An eccentric shaft lifts the middle of a suction pad through this piece, which sees up to 200 N. Heights count from the worktop with the pad released. At the bottom a 4 mm rivet at 13 mm joins it to a steel lug, and the pad's rubber reaches up to 6.5 mm. At the top a 5 mm wire circles an axis at 57 mm with an offset of 4.2 mm: released, the offset points to one side; locked, it has passed the top by 10°. The piece rises straight up between guides that leave 1.8 mm for its thickness and 21.1 mm for its width, under a roof at 69.2 mm. A spring with an inside diameter of 22 mm surrounds its lower part. It is greased and stays dry; 200,000 a year.

Straight pull in a narrow gap calls for a flat strip: DC01 steel, 1.5 mm thick, pierced and blanked in one die and zinc plated. At 20.5 mm wide it fits both the guides and the spring.

The wire also moves sideways as it lifts, so it runs in a cross slot, 14.2 by 5.4 mm. The slot is symmetrical and takes the offset to either side, so the link can't be fitted the wrong way round. Its upper edge rests on the wire when released, and no lift is lost.

Above the slot stand 5 mm of steel. Taken as a beam resting at the slot's ends, 200 N bends it with 114 MPa at most. The strips beside the slot, 3.1 mm each, carry about 21 MPa.

The top is at 64.5 mm and stays under the roof when lifted. Corners of 3 mm help it find the guides.

CAD program (OpenSCAD, mm):

```openscad
// Pull link.

$fn = 96;

SHAFT_Z = 57;
WIRE_D = 5;
THROW = 4.2;
STRIP_T = 1.5;
LINK_W = 20.5;
LINK_FOOT_Z = 6.8;
LINK_EYE = 5;
LINK_CORNER = 3;
SLOT_H = WIRE_D + 0.4;
SLOT_L = 2 * THROW + WIRE_D + 0.8;
SLOT_Z = SHAFT_Z - (SLOT_H - WIRE_D) / 2; // its upper edge hangs on the shaft
LINK_TOP = SLOT_Z + SLOT_H / 2 + LINK_EYE;
RIVET_HOLE_D = 4.1;
RIVET_Z = 13;

module link() {
    offset(r = LINK_CORNER)
        offset(delta = -LINK_CORNER)
            translate([-LINK_W / 2, LINK_FOOT_Z])
                square([LINK_W, LINK_TOP - LINK_FOOT_Z]);
}

module slot() {
    hull()
        for (side = [-1, 1])
            translate([side * (SLOT_L - SLOT_H) / 2, SLOT_Z])
                circle(d = SLOT_H);
}

module rivet_hole() {
    translate([0, RIVET_Z])
        circle(d = RIVET_HOLE_D);
}

rotate([90, 0, 90])
    linear_extrude(height = STRIP_T, center = true)
        difference() {
            link();
            slot();
            rivet_hole();
        }
```
